In a welding oscillator, this part carries the torch and swings it 20° each way. Measure y from the front face of the front bearing. Two 10 × 19 × 5 mm ball bearings stand at y = 0 to 5 and 33.5 to 38.5; their inner rings are 12.9 mm across.

Between them a worm wheel with a 10.02 mm bore fills y = 5.5 to 23.5, behind a 0.5 mm shim. A 4 mm pin through its hub at y = 10.5 passes the torque on. Behind the rear bearing, from y = 44.5 to 79.5, a split sleeve with a 10 mm bore is clamped on.

The torch and its cable weigh 50 N and act at y = 105.5. Peak torque is 2.9 N m. It is used indoors and out, and 200 are needed a year.

The torch overhangs the rear bearing's middle by 69.5 mm, so the bending moment there is 3.5 N m. On a 10 mm shaft that is 3,475 / 98 = 35 MPa, and the peak torque adds 15 MPa in shear. Stainless 303 is strong enough without hardening, and it turns cleanly.

The bearings and the wheel all have 10 mm bores, so the shaft stays at 10 mm but for one collar, 12.5 mm across and 10 mm long. It fills the gap between wheel and rear bearing and locates both. It is smaller than the bearing's inner ring, so it can't rub the seal.

The bearing seats are 10.009 mm for a light press. The front one runs on under the wheel, whose 10.02 mm bore slides over it. The rear 40 mm, on which the sleeve is clamped, is drawn at 9.98 mm and turned to 9.972 to 9.987 mm (f7). The rear bearing has to pass over it, and its bore may be as small as 9.992 mm, so on a plain 10 mm it could bind by up to 0.008 mm. Now it clears by at least 0.005 mm, and the split sleeve still closes on this length.

A reamed 4 mm cross hole takes the torque pin: 2.9 N m over 10 mm is 290 N at each shear face. The total length is 79.5 mm.

The model, in build123d:

```python
"""Weave shaft. It lies along z, with its front end, the brief's y = 0, at z = -35.5."""

from typing import NamedTuple
from build123d import *

COARSE = {2: 0.4, 2.5: 0.45, 3: 0.5, 4: 0.7, 5: 0.8, 6: 1, 8: 1.25, 10: 1.5}  # ISO metric pitches
G14, G14_PITCH = 13.16, 1.337  # ISO 228 G1/4
TIGHT = 0.009  # a bearing's turning ring, within k6 on a 10 mm shaft
SLIP = 0.02  # off the rear length, within f7, so that the rear bearing slides over it
LEAD_IN = 0.4  # chamfer at the mouth of a seat
DRILL_POINT = 0.3  # height of a 118 degree point, in diameters
SUNK = 0.1  # a countersunk head lies this far under the face
RIGHT = (1, 0, 0)
REAR = (0, 1, 0)


class Holes(NamedTuple):
    """Like holes whose mouths lie at points and open toward side. Kinds: drill, tap, ream, bore (a flat-bottomed
    seat), recess (flat-bottomed, no fit) and sink (for a countersunk screw of size d)."""
    kind: str
    d: float
    depth: float
    side: tuple
    points: list
    through: bool = False
    run_out: float = 0.6  # how much deeper the drill goes than the reamer; 0 where a pin seats on the point
    lead_in: float = LEAD_IN  # 0 where a countersink has no room

    @property
    def pitch(self):
        return G14_PITCH if self.d == G14 else COARSE[self.d]

    @property
    def pilot(self):
        """Diameter and depth that are drilled before a tap or a reamer."""
        if self.kind == "tap":
            return round(self.d - self.pitch + 0.01, 1), self.depth + 1.6 * self.pitch
        return round(self.d - 0.2, 1), self.depth + self.run_out

    @property
    def mouth(self):
        return 2.24 * self.d + 2 * SUNK if self.kind == "sink" else self.d + 2 * self.lead_in


CASE_L = 32
COVER_SPIGOT = 1.5
STOP_PIN_D = 4
STOP_PIN_Y = -25
WEAVE_SHAFT_Y = -CASE_L + COVER_SPIGOT - 5
WEAVE_D = 10
WEAVE_SHAFT = [(WEAVE_D + TIGHT, 23.5), (12.5, 10), (WEAVE_D + TIGHT, 6), (WEAVE_D - SLIP, 40)]
WEAVE_SHAFT_HOLES = [Holes("ream", STOP_PIN_D, WEAVE_D, RIGHT, [(WEAVE_D / 2, 0, STOP_PIN_Y)], True)]


def seat(point, side, x_dir=None):
    """The place of a part whose z axis points toward side."""
    return Location(Plane(point, x_dir=x_dir or (REAR if abs(side[0]) > 0.9 else (side[1], -side[0], 0) if side[0] else RIGHT), z_dir=side))


def outline(*corners):
    """A polygon; a corner with a third number is rounded to that radius."""
    with BuildSketch(mode=Mode.PRIVATE) as shape:
        Polygon(*[corner[:2] for corner in corners], align=None)
        for x, y, r in (corner for corner in corners if len(corner) == 3 and corner[2]):
            fillet(shape.vertices().sort_by_distance((x, y, 0))[0], r)
    face = shape.face()
    return face if face.normal_at().Z > 0 else -face


def stepped(steps, z=0, bore=0, edge=0.5):
    """Half section of a turned piece from its steps (diameter, length), with each shoulder's edge chamfered."""
    radii, corners = [0, *(d / 2 for d, _ in steps), 0], []
    for (d, length), before, after in zip(steps, radii, radii[2:]):
        low, high = (min(edge, 0.4 * (d / 2 - r), 0.4 * length) if d / 2 - r > 0.35 else 0 for r in (before, after))
        corners += [(d / 2 - low, z), (d / 2, z + low)] if low else [(d / 2, z)]
        z += length
        corners += [(d / 2, z - high), (d / 2 - high, z)] if high else [(d / 2, z)]
    start, lead = corners[0][1], min(LEAD_IN, 0.3 * (min(radii[1], radii[-2]) - bore / 2))
    inside = [(bore / 2 + lead, z), (bore / 2, z - lead), (bore / 2, start + lead), (bore / 2 + lead, start)] if bore else [(0, z), (0, start)]
    return Plane.XZ * outline(*corners, *inside)


def half(*corners):
    """Half section of a turned piece from its corners (radius, z)."""
    return Plane.XZ * outline(*corners)


def cut_holes(table):
    """Cuts a hole table into the part that is being built. Threads are plain, at their major diameter."""
    for holes in table:
        r, deep = holes.d / 2, -holes.depth
        if holes.kind == "sink":
            corners = [(holes.mouth / 2, 0), (r, r - holes.mouth / 2), (0, r - holes.mouth / 2)]
        else:
            corners = [(holes.mouth / 2, 0), (r, -holes.lead_in)] if holes.kind in ("ream", "bore") and holes.lead_in else [(r, 0)]
            corners += [(r, deep)]
            if holes.through or holes.kind in ("bore", "recess"):
                corners += [(0, deep)]
            elif holes.kind == "drill":
                corners += [(0, deep - DRILL_POINT * holes.d)]
            else:
                d, depth = holes.pilot
                corners += [(d / 2, deep), *[(d / 2, -depth)] * (depth > holes.depth), (0, -depth - DRILL_POINT * d)]
        tool = Solid.revolve(half((0, 0), *corners), 360, Axis.Z)
        with Locations(*[seat(point, holes.side) for point in holes.points]):
            add(tool, mode=Mode.SUBTRACT)


with BuildPart() as shaft:
    revolve(stepped(WEAVE_SHAFT, WEAVE_SHAFT_Y), Axis.Z)
    cut_holes(WEAVE_SHAFT_HOLES)

result = shaft.part
```
